- A hinge pin between a worn calf shell and the arm that guides it.
- The shell has two ears, 14 mm apart inside and 21.2 mm over their outer faces. The arm between them is 13.4 mm wide. All holes are 4.2 mm, in nylon.
- The arm swings at every sitting and every rise, for 50,000 sittings.
- Worst load: 125 N across the pin, from a knock on the foot.
- It lies close to the calf, in sweat, and nothing may snag clothing.
- A dealer must be able to take it out with hand tools, and it must not pinch the ears together.
- Needed: 4,000 a year.

Strength hardly matters: 125 N over two shear planes of 12.4 mm² is 5 MPa. Bending asks more: with the ears' middles 17.6 mm apart and the load spread over the arm's 13.4 mm, the moment is 62.5 N x 5.45 mm = 341 N·mm, which on a section modulus of 6.14 mm³ gives about 55 MPa, against a yield of about 200 MPa. Sweat decides the material. The pin is specified in stainless 303, which turns cleanly, but its sulphides let salt pit it, most of all inside the holes. It must change to 316L before it is made; that turns more slowly, but still from bar in one set-up.

The shank is 3.97 mm, which turns freely in the 4.2 mm holes. At one end is a low head, 6 mm across and 1.2 mm high, with its edge chamfered so that cloth slides over it. At the other is a groove of 3.2 mm diameter for a standard DIN 6799 clip, which a dealer can push off with a screwdriver. The clip must be ordered in stainless steel, because the usual spring steel would rust in sweat.

The groove starts 21.5 mm under the head. The ears measure 21.2 mm, so 0.3 mm of end play remains and the clip never squeezes them. The pin ends 23.3 mm under the head, just far enough past the groove to back up the clip, with a 0.4 mm chamfer to find the holes.

The part in CadQuery (millimetres):

```python
"""Shell pin."""

import math
import cadquery as cq

END_PLAY = 0.3
PIN_PLAY = 0.03
STRUT_X = 13
KNEE_D = 8
PIN_BORE, BORE_END = 4.5, 1.5  # both 8 mm pins are drilled hollow, to so far from the head
PROP_PIN_D = 8
PIVOT_D = 4
BAR_X = 17
EAR_X = (6.9, 10.6)
CLIPS = {8: (6, 12, 0.7), 4: (3.2, 7, 0.6)}
HEADS, PIN_EDGE = {8: (12, 1.6), 4: (6, 1.2)}, 0.4


def tan(angle):
    return math.tan(math.radians(angle))


PIN_GRIPS = {"knee": (KNEE_D, 2 * BAR_X), "prop": (PROP_PIN_D, 2 * STRUT_X), "shell": (PIVOT_D, 2 * EAR_X[1])}


def pin_sizes(which):
    """Shank, head, head height, groove, start and end of the groove, and length, all from under the head."""
    d, grip = PIN_GRIPS[which]
    groove, _, clip = CLIPS[d]
    return d - PIN_PLAY, *HEADS[d], groove, grip + END_PLAY, grip + END_PLAY + clip + 0.05, grip + END_PLAY + clip + 0.2 * d + 0.4


which = "shell"

d, head, high, groove, start, end, length = pin_sizes(which)
half = [
    (0, -high),
    (head / 2 - PIN_EDGE, -high),
    (head / 2, PIN_EDGE - high),
    (head / 2, 0),
    (d / 2, 0),
    (d / 2, start),
    (groove / 2, start),
    (groove / 2, end),
    (d / 2, end),
    (d / 2, length - PIN_EDGE),
    (d / 2 - PIN_EDGE, length),
]
bore = [(PIN_BORE / 2, length), (PIN_BORE / 2, BORE_END), (0, BORE_END - PIN_BORE / 2 / tan(59))] if d > PIN_BORE else [(0, length)]
pin = cq.Workplane("XZ").polyline(half + bore).close().revolve(360, (0, 0, 0), (0, 1, 0))

result = pin
```
